Irons and wire feeders plug into both sides of a soldering robot's head. Each side needs a part that holds two round sockets behind a window in the head's cover, so that the cover comes off without unplugging a wire inside.

Datum: the front one of two M4 threads in the side of a 10 mm thick arm, at mid-thickness; distances are to the rear and up.
- Second thread: 26 mm to the rear.
- Window: from −7 to 61 mm lengthwise and from −5 to 29 mm in height.
- Sockets: M16 thread, with an inner flange 19 mm across. Their plugs are 18 mm across and worked by hand.
- The cover's lid is held by an M4 screw from outside, 74 mm to the rear and 16 mm up.
- Between arm and cover there is 1.9 mm.

600 a year.

With only 1.9 mm between arm and cover, the part has to be flat sheet. DC01 of 1.5 mm leaves 0.4 mm for paint and is stiff enough for plugging by hand. It is laser cut and powder coated, without a bend.

The plate is 91 × 39 mm and reaches past the window on all sides, so no gap shows. Both 16.2 mm socket holes sit 16 mm above the arm screws. There the 19 mm flange inside clears the arm's top by 1.5 mm. They are 43 mm apart, which leaves 25 mm between two plugs for fingers.

At the rear, a 5.4 mm hole takes a clinch nut for the lid's screw, since 1.5 mm of sheet is too thin for an M4 thread. Since the plate is flat, one blank serves left and right; only the nut goes in from the other face.

The model, in FreeCAD:

```python
"""Socket plate. x runs to the rear and y up, in the robot's own coordinates: the datum, the front arm screw, lies at x = 442, y = 680. z = 0 is the middle of the sheet."""

import FreeCAD as App
import Part
from FreeCAD import Vector

CLEAR = {3: 3.4, 4: 4.5, 5: 5.5, 6: 6.6}
CLINCH = {3: (4.2, 6.3, 1.5), 4: (5.4, 7.9, 2)}  # clinch nuts: shank, body, height
SHEET = 1.5
BRIDGE_Z = 671
BEAM_H = 130
BEAM_Z = BRIDGE_Z - BEAM_H / 2
ARM_Z = 74
LID_SCREW = (516, 696)
PLUG_Y = (447, 490)
PLUG_Z = 696
SOCKET_HOLE = 16.2
SOCKET_WINDOW, SOCKET_PLATE_SCREWS = (435, 503, 675, 709), [(y, BEAM_Z + ARM_Z) for y in (442, 468)]


def drill(shape, points, d):
    return shape.cut([Part.makeCylinder(d / 2, SHEET + 2, Vector(x, y, -SHEET / 2 - 1)) for x, y in points])


front, rear, low, top = SOCKET_WINDOW[0] - 1, LID_SCREW[0] + 9, SOCKET_WINDOW[2] - 1, SOCKET_WINDOW[3] + 4
plate = Part.makeBox(rear - front, top - low, SHEET, Vector(front, low, -SHEET / 2))
plate = plate.makeFillet(2, [e for e in plate.Edges if e.BoundBox.ZLength > SHEET / 2])
plate = drill(plate, [(y, PLUG_Z) for y in PLUG_Y], SOCKET_HOLE)  # GX16 sockets
plate = drill(plate, SOCKET_PLATE_SCREWS, CLEAR[4])
plate = drill(plate, [LID_SCREW], CLINCH[4][0])

result = plate
Part.show(result)
```
